To make a dinosaur figure breathe, a panel swings inside each flank from a hinge that runs lengthwise. Design the bracket that holds this hinge off the main frame.

Use the hinge axis as datum. The frame member is a 50 mm wide square steel tube, parallel to the axis. Its centreline lies 100 mm inboard, and its flat top is 20 mm below the axis. The hinge's fork has a flat steel back 35 mm inboard of the axis, 40 mm high and centred on it, and 70 mm long over its bent corners, of which the middle 46 mm is flat.

The drive can load the hinge with 400 N crosswise, and the panel hangs on it with 50 N. Both joints are permanent. The space under the outer skin is damp. Two go in each figure, so 80 a year.

Position decides this bracket, not strength. The axis is 20 mm above the frame's top, so a 40 mm square tube laid on that face comes out centred on the hinge. Its end also matches the 40 mm height of the fork's back.

The tube is 90 mm long. It covers the full 50 mm of the frame member, which gives long welds, and reaches 40 mm beyond it to the fork. Both ends are square saw cuts and there are no holes.

The crosswise 400 N runs along the tube's axis and doesn't bend its free length. The panel's 50 N acts 75 mm outside the frame's edge and makes under 4 N·m, about 1 MPa with a 3 mm wall.

The welds to the frame take more. The 400 N passes 20 mm above them and makes 8 N·m, and the panel adds 5 N·m about the frame member's centreline. On two welds with a 2 mm throat, along the 38 mm that is flat between the frame member's rounded corners, these 13 N·m make about 14 MPa, which is still little.

S235 welds readily to its neighbours, and the bracket is painted with the frame.

The part in CadQuery (millimetres):

```python
"""Rib arm, drawn along z from its inboard end at z = 0. The hinge's axis runs along x at z = 125."""

import cadquery as cq

NECK_PIVOT = (-950, 0, 1200)
TRUSS_TUBE, BEAM_TUBE = (50, 3), (40, 3)  # square: width, wall
PLATE = 8
TRUSS, BEAM = TRUSS_TUBE[0], BEAM_TUBE[0]
PILLOW_HEIGHT = 42.9
LONGERON_Y = 200
DECK = NECK_PIVOT[2] - PILLOW_HEIGHT - PLATE  # top of the longerons
CLEVIS_BACK = 35
RIB_HINGE = (-130, 300, DECK + BEAM / 2)  # close under the foam, so that the pad below swings straight out

width, wall = BEAM_TUBE
length = RIB_HINGE[1] - CLEVIS_BACK - LONGERON_Y + TRUSS / 2

bore = (
    cq.Workplane("XY")
    .rect(width - 2 * wall, width - 2 * wall)
    .extrude(length)
    .edges("|Z")
    .fillet(wall)
)

result = (
    cq.Workplane("XY")
    .rect(width, width)
    .extrude(length)
    .edges("|Z")
    .fillet(2 * wall)
    .cut(bore)
)
```
